- Drives the rotor gear of a toy quadcopter from a small brushed motor.
- Datum: the motor's front face; heights along its shaft.
- Motor shaft: 0.8 mm in diameter, 5 long, with a flat 0.28 from the axis that starts at 1.2.
- Mating gear: nylon, 29 teeth, module 0.3, 20°, profile shift −0.3, axis 5.7 mm away. Its teeth span 1.6 to 3.2 and float 0.3 along the axis. Tip radius 4.53, root radius 3.90.
- Peak motor torque is 1.0 mN m; speed reaches 48,000 rpm.
- No lubricant, and dust from indoor floors.
- 800,000 a year.

Centre distance and module leave nine teeth: 2 x 5.7 / 0.3 = 38, less 29. A standard nine-tooth pinion is badly undercut, so I shift the profile by +0.3. That thickens the roots and matches the gear's −0.3.

Acetal runs dry against nylon, and moulding forms the teeth directly. The gate sits on an end face, clear of them. At peak the teeth carry 1.0 mN m / 1.35 mm = 0.74 N, before losses.

The tips are cut to 3.39 mm in diameter, which leaves 0.1 mm above the gear's roots. The pinion is 3.0 mm wide and overlaps the gear by 0.7 mm at each end, more than the float.

The bore is 0.78 mm, a light press on the shaft, with a flat that carries the torque. About 0.67 mm of wall remains under the tooth roots.

The model, in build123d:

```python
"""Pinion, on the motor shaft's axis. The motor's front face is at z = 20."""

import math
from build123d import *

LEAD_IN = 0.3
MOTOR_SHAFT_D = 0.8
MOTOR_SHAFT_L = 5
MOTOR_FLAT = 0.28                 # from the shaft's axis to the flat that drives the pinion
MODULE = 0.3
PINION_TEETH = 9
SHIFT = 0.3
PRESSURE_ANGLE = 20
PINION_TOOTH = (0.85, 1.25, 0.025)
PINION_Z = 20.9
PINION_W = 3.0
PINION_GRIP = 0.02


def polar(radius, angle):
    return radius * math.cos(math.radians(angle)), radius * math.sin(math.radians(angle))


def turned(*outline):
    """A solid of revolution about z, through corners (radius, height)."""
    with BuildPart() as part:
        with BuildSketch(Plane.XZ) as section:
            Polygon(*outline, align=None)
        revolve(section.sketch, Axis.Z)
    return part.part


def bore(d, mouth, floor, lead=LEAD_IN):
    """A straight hole from the height mouth to the height floor, with a lead-in."""
    way = math.copysign(lead, floor - mouth)
    return turned((0, mouth), (d / 2 + lead / 2, mouth), (d / 2, mouth + way), (d / 2, floor), (0, floor))


def gear_outline(teeth, shift, addendum, dedendum, thinning):
    """Involute teeth, with one tooth on +x."""
    pitch_r, pressure = MODULE * teeth / 2, math.radians(PRESSURE_ANGLE)
    base_r, tip_r, root_r = pitch_r * math.cos(pressure), pitch_r + MODULE * (addendum + shift), pitch_r - MODULE * (dedendum - shift)
    thickness = MODULE * (math.pi / 2 + 2 * shift * math.tan(pressure)) - thinning

    def half_angle(r):
        roll = math.acos(min(1, base_r / r))
        return math.degrees(thickness / 2 / pitch_r + math.tan(pressure) - pressure - math.tan(roll) + roll)

    radii = (root_r, (max(root_r, base_r) + tip_r) / 2, tip_r)
    with BuildSketch() as outline:
        with BuildLine():
            for k in range(teeth):
                at, step = 360 * k / teeth, 360 / teeth
                rising = ThreePointArc(*[polar(r, at - half_angle(r)) for r in radii])
                falling = ThreePointArc(*[polar(r, at + half_angle(r)) for r in radii[::-1]])
                Line(rising @ 1, falling @ 0)
                Line(falling @ 1, polar(root_r, at + step - half_angle(root_r)))
        make_face()
    return outline.sketch


def beyond_flat(flat, bottom):
    """What a flat on the -x side takes off a motor's shaft, from that height up."""
    return Solid.make_box(1, 2, MOTOR_SHAFT_L + 1, Plane((-flat - 1, -1, bottom)))


with BuildPart() as part:
    with BuildSketch(Plane.XY.offset(PINION_Z)) as teeth:
        add(gear_outline(PINION_TEETH, SHIFT, *PINION_TOOTH))
    extrude(teeth.sketch, PINION_W)
    add(bore(MOTOR_SHAFT_D - PINION_GRIP, PINION_Z, PINION_Z + PINION_W) - beyond_flat(MOTOR_FLAT, PINION_Z + LEAD_IN), mode=Mode.SUBTRACT)

result = part.part
```
